After its trip units are adjusted, a three-pole, 600 V breaker is closed by this cover over them and the load terminals; it must let their heat out, keep fingers off live metal, and stay under a door whose back is 78 mm off the panel, indoors at 40 °C. Heights are from the panel, other distances from the middle of the panel screws toward the load end: it stands on the base at 43 mm height, meets the main cover at 25.5 mm, and clears bimetals on 30 mm pitch, 63.6 mm high, with adjusting screws out to 48 mm. A 6 mm hexagon key must reach terminal screws at 64 mm, and M4 panel screws stand at 56 mm, 15 mm either side of centre; three 2.9 mm tapping screws at 77 mm, one in line with each pole, go through the cover and the base's end rim, 45.3 mm high, into the shields at the wire entries; a label film, 76 × 18.5 × 0.5 mm, covers 27 to 45.5 mm, and 100,000 covers are needed a year.

The door sets the height. The top is at 77 mm, 1 mm behind the door, and steps down to 72 and then 63 mm over the terminals.

I press the cover hot from BMC, since it closes round bare metal at 600 V and warm bimetals. The chambers reach at least 69 mm above the panel, more than 5 mm above the bimetals. Heat leaves through three slots in the lower step, one for each pole. They are 11.8 × 2.6 mm, too low for a finger, and one slide in the mould forms them.

Two screws at 37 mm hold the cover to the base. Their wells open into a recess 0.6 mm deep for the label film. Once the film is stuck down, nobody reaches the adjustment without damaging it. Three more screws, at 77 mm, clamp the cover's end and the base's rim to the wire shields.

The panel screws stand right at the lower step, so the step is notched round them to let the screwdriver in. Key holes of 7.8 × 9.2 mm admit the 6 mm key but no finger.

CAD program (CadQuery, mm):

```python
"""Trip cover."""

from math import dist, radians, tan
import cadquery as cq

DRAFT = 0.6
EDGE = 0.6
PLAY = 0.2
SLOPE = tan(radians(DRAFT))
WIDTH, END, PITCH = 90, 82, 30
POLES, WALLS, SIDES = (-PITCH, 0, PITCH), (-PITCH / 2, PITCH / 2), (-WIDTH / 2, WIDTH / 2)
SEAM = 43
DECK = 63
STEP = 72
FACE = 77
COVER_SPLIT = -25.5
STEP_Y = 56
FACE_Y = 49
MOUNT_D, MOUNT_WELL, MOUNT_RIM = 4.5, 8.5, 10.8  # panel fixing: four M4 on 30 x 112
SPIGOT_D, SPIGOT_Z = 7.8, 38  # sleeves that carry the fixing screws across the seam
GROOVE_W, GROOVE_D, END_SCREW_Y = 2, 3.4, 77  # keyhole grooves for phase barriers
SEAL_X, SEAL_D, SEAL_Y = 42, 3, (67, -33)
PLATE_W, PLATE_Y, FILM = 76, (-45.5, -27), 0.5
CLEAR = 3.2
WELL = 6
MAIN_SEAT = 49
TRIP_SCREWS = [(x, -37) for x in WALLS]
ROOM_W = 24
TRIP_LAPS, LAP_Z = ((42, 43.5, -47.8, -25.8), (14.2, 15.8, -50.2, -41.2), (42, 43.5, -71.5, -54)), 39.2
PAD_Z = 19.5
LUG_Y = 64
LUG_L = 15
LUG_W = 17.6
BIND_ROOM = 49.5
BULKHEAD = (52.2, 53.7)
CURTAIN_Z = 36.3
SHIELD_L = 8.5
BRIDGE_Z = 45.3
END_SEAT = BRIDGE_Z + 1.6
BAR_CAP = (-32.5, 47.5)


def drafted(plan, zs):
    """Extrudes a plan from level zs[0] to zs[1], narrowing by the draft."""
    solid = plan.extrude(abs(zs[1] - zs[0]), taper=DRAFT)
    if zs[1] < zs[0]:
        solid = solid.mirror("XY")
    return solid.translate((0, 0, zs[0]))


def block(width, ys, zs, xs=(0,), r=0):
    """Drafted blocks or pockets, centred on each of xs."""
    plan = cq.Sketch().push([(x, sum(ys) / 2) for x in xs]).rect(width, abs(ys[1] - ys[0])).reset()
    if r:
        plan = plan.vertices().fillet(r).reset()
    return drafted(cq.Workplane().placeSketch(plan), zs)


def peg(d, places, zs):
    """Drafted bosses or wells."""
    return drafted(cq.Workplane().pushPoints(places).circle(d / 2), zs)


def rod(d, places, zs):
    """Plain cylinders or holes."""
    return cq.Workplane(origin=(0, 0, zs[0])).pushPoints(places).circle(d / 2).extrude(zs[1] - zs[0])


def case(ys, zs, edge):
    """A slab of the case, grooved for phase barriers at its terminal end, ys[1]."""
    e = ys[1] / END
    wider = 2 * SLOPE * abs(zs[1] - zs[0])
    return (
        block(WIDTH, ys, zs)
        .faces(">Z")
        .edges()
        .fillet(edge)
        .cut(block(GROOVE_W + wider, (e * END_SCREW_Y, e * (END + 1)), zs[::-1], WALLS + SIDES))
        .cut(peg(GROOVE_D + wider, [(x, e * END_SCREW_Y) for x in WALLS + SIDES], zs[::-1]))
    )


def terminal_cover(part, e):
    """Key holes and screw wells in the end e of a cover; a tongue behind each lug stops the wire, a curtain before it screens the screw."""
    mounts, screws = [(x, e * STEP_Y) for x in WALLS], [(x, e * END_SCREW_Y) for x in POLES]
    keys = cq.Workplane().pushPoints([(x, e * (LUG_Y - 0.7)) for x in POLES]).slot2D(9.2, 7.8, 90)
    return (
        part
        .cut(block(WIDTH - 5 + 2 * PLAY, (e * (END - SHIELD_L - PLAY), e * (END + 1)), (SEAM, BRIDGE_Z)))
        .cut(block(LUG_W, (e * 57, e * 71), (SEAM, BIND_ROOM), POLES))
        .cut(block(3.5, (e * 61.5, e * 70.5), (SEAM, DECK - 3), [x + s * 7.5 for x in POLES for s in (-1, 1)], r=1))
        .union(block(LUG_W + 0.5, (e * (BULKHEAD[1] + PLAY), e * (LUG_Y - LUG_L / 2 - PLAY)), (SEAM, PAD_Z + 0.3), POLES))
        .union(block(LUG_W + 0.5, (e * (LUG_Y + LUG_L / 2 + PLAY), e * (END - SHIELD_L - PLAY)), (SEAM, CURTAIN_Z), POLES))
        .union(block(1.6, (e * 61.2, e * 70.8), (SEAM, SEAM - 2.8), WALLS))
        .cut(drafted(keys, (DECK, BRIDGE_Z)))
        .cut(peg(WELL + PLAY, screws, (DECK, END_SEAT)))
        .cut(rod(CLEAR, screws, (SEAM, END_SEAT)))
        .cut(peg(MOUNT_WELL, mounts, (DECK, MAIN_SEAT)))
        .union(peg(SPIGOT_D, mounts, (SEAM, SPIGOT_Z)))
        .cut(peg(MOUNT_D + 2 * SLOPE * (MAIN_SEAT - SPIGOT_Z), mounts, (MAIN_SEAT, SPIGOT_Z)))
        .cut(peg(SEAL_D, [(s * SEAL_X, e * SEAL_Y[0]) for s in (-1, 1)], (DECK, DECK - 6)))
    )


def step_notches(part, e):
    """Rebated notches in the step at the end e, which clear the fixing screws."""
    places = [(x, e * STEP_Y) for x in WALLS + SIDES]
    return (
        part
        .cut(peg(MOUNT_WELL + 0.3, places, (STEP, DECK)))
        .cut(peg(MOUNT_RIM, places, (STEP, STEP - 1)))
        .cut(block(MOUNT_RIM - 0.3, (e * (STEP_Y - 1), e * (STEP_Y + 1)), (STEP, DECK), WALLS + SIDES))
    )


def laps(part, runs):
    """Lips of a cover."""
    for x0, x1, y0, y1 in runs:
        part = part.union(block(x1 - x0, (y0, y1), (SEAM, LAP_Z), (-(x0 + x1) / 2, (x0 + x1) / 2)))
    return part


def vent_slots():
    cores = block(11.8, (DECK + 0.1, DECK + 2.7), (STEP_Y + 0.5, STEP_Y - 3), POLES, r=0.4)
    return cores.rotate((0, 0, 0), (1, 0, 0), 90)


part = case((COVER_SPLIT, -END), (SEAM, FACE), EDGE)
for y, z in ((FACE_Y, STEP), (STEP_Y, DECK)):
    part = part.cut(block(WIDTH + 4, (-END - 2, -y), (FACE, z)))
rims = ((-FACE_Y, FACE), (-STEP_Y, STEP), (-END, DECK))
part = (
    part.edges("|X")
    .filter(lambda e: any(dist((e.Center().y, e.Center().z), p) < 0.5 for p in rims))
    .fillet(EDGE - 0.1)
)
# Chambers and screw wells
part = (
    part
    .cut(block(ROOM_W - 1, (-46.5, COVER_SPLIT + 3), (SEAM, STEP - 3), POLES, r=1))
    .cut(block(17, (-BULKHEAD[1], -45), (SEAM, STEP - 3), POLES, r=1))
    .cut(block(17, (-45, COVER_SPLIT - 3), (STEP - 3, FACE - 3), POLES, r=1))
    .union(peg(9.2, TRIP_SCREWS, (STEP - 3, SEAM + 3)))
    .cut(block(10, (BAR_CAP[0] - PLAY, COVER_SPLIT + 1), (SEAM, BAR_CAP[1] + PLAY), WALLS))
)
part = laps(part, TRIP_LAPS)
part = (
    part
    .cut(block(PLATE_W + 0.4, (PLATE_Y[0] - 0.2, PLATE_Y[1] + 0.2), (FACE, FACE - FILM - 0.1)))
    .cut(peg(WELL + 0.4, TRIP_SCREWS, (FACE, MAIN_SEAT)))
    .cut(rod(CLEAR, TRIP_SCREWS, (SEAM, MAIN_SEAT)))
    .cut(peg(SEAL_D, [(s * SEAL_X, SEAL_Y[1]) for s in (-1, 1)], (FACE, FACE - 6)))
    .cut(peg(1.8, [(0, -50.2)], (STEP, STEP - 1.5)))
    .cut(vent_slots())
)
part = step_notches(part, -1)
part = terminal_cover(part, -1)

result = part
```
